Please design the pinion that drives a robot carriage along a hardened rack of module 2, 20 mm wide, 20 degrees pressure angle. It sits on a reducer shaft of 20 mm diameter with a 6 mm key; the shaft is 34 mm long below its shoulder and has an M8 thread, 22 mm deep, in its end. Measured down from that shoulder, the rack lies between 24 and 44 mm. The shaft comes through a 40 mm hole in a plate whose underside is at 14 mm.

The reducer turns at 600 rpm and gives 11.4 N m continuously. The carriage needs 1.7 m/s and at least 400 N, with peaks of 1,200 N, reversing several times per cycle. We will place the reducer to suit your pitch radius. Yearly need: 60.

Speed and force leave a narrow window for the pitch radius. 1.7 m/s at 600 rpm needs at least 27.1 mm; 400 N from 11.4 N m allows at most 28.5 mm. With module 2, 28 teeth give exactly 28 mm.

The teeth are 20 mm wide, like the rack. They have to sit below the plate, so a 34 mm hub reaches up through its 40 mm hole to the shaft's shoulder, 43 mm in all. The teeth partly overhang the shaft's end, and an end screw with a washer holds the pinion on.

At 1,200 N the tooth root sees about 1200 / (19 x 2 x 0.35) = 90 MPa. C45 carries that, and its teeth can be induction hardened to live with the hard rack. The blank is turned, the keyway broached, and the teeth hobbed with 0.1 mm of backlash.

CAD program (CadQuery, mm):

```python
"""Pinion. Teeth from z = 0, hub on top."""

import math
import cadquery as cq

SIDES = (-1, 1)
OUT_D, KEY = 20, 6
MODULE, BACKLASH, PINION_TEETH, PINION_L, HUB_D = 2, 0.1, 28, 43, 34
KEYWAY_DEPTH = {5: 2.3, 6: 2.8, 8: 3.3, 10: 3.3}  # DIN 6885
RACK = 20
PINION_R = MODULE * PINION_TEETH / 2


def keyway(d, key, z0, z1):
    """A bore with its keyway to DIN 6885, toward +x."""
    plane = cq.Workplane("XY", origin=(0, 0, z0))
    bore = plane.circle(d / 2).extrude(z1 - z0)
    slot = plane.box(d / 2 + KEYWAY_DEPTH[key], key, z1 - z0, centered=(False, True, False))
    return bore.union(slot)


base, root, tip = PINION_R * math.cos(math.radians(20)), PINION_R - 1.25 * MODULE, PINION_R + MODULE


def polar(r, angle):
    return r * math.cos(angle), r * math.sin(angle)


def flank(r, tooth, side):
    roll = math.acos(min(base / r, 1))
    half = (math.pi * MODULE / 2 - BACKLASH) / (2 * PINION_R) + math.tan(math.radians(20)) - math.radians(20) - math.tan(roll) + roll
    return polar(r, 2 * math.pi * tooth / PINION_TEETH + side * half)


pitch = 2 * math.pi / PINION_TEETH
low, high = SIDES

profile = cq.Workplane("XY").moveTo(*flank(root, 0, low))
for k in range(PINION_TEETH):
    profile = (
        profile.lineTo(*flank(base, k, low))
        .threePointArc(flank(PINION_R, k, low), flank(tip, k, low))
        .threePointArc(polar(tip, k * pitch), flank(tip, k, high))
        .threePointArc(flank(PINION_R, k, high), flank(base, k, high))
        .lineTo(*flank(root, k, high))
        .threePointArc(polar(root, (k + 0.5) * pitch), flank(root, (k + 1) % PINION_TEETH, low))
    )

hub = cq.Workplane("XY", origin=(0, 0, RACK)).circle(HUB_D / 2).extrude(PINION_L - RACK)

result = (
    profile.close()
    .extrude(RACK)
    .union(hub)
    .cut(keyway(OUT_D, KEY, 0, PINION_L))
)
```
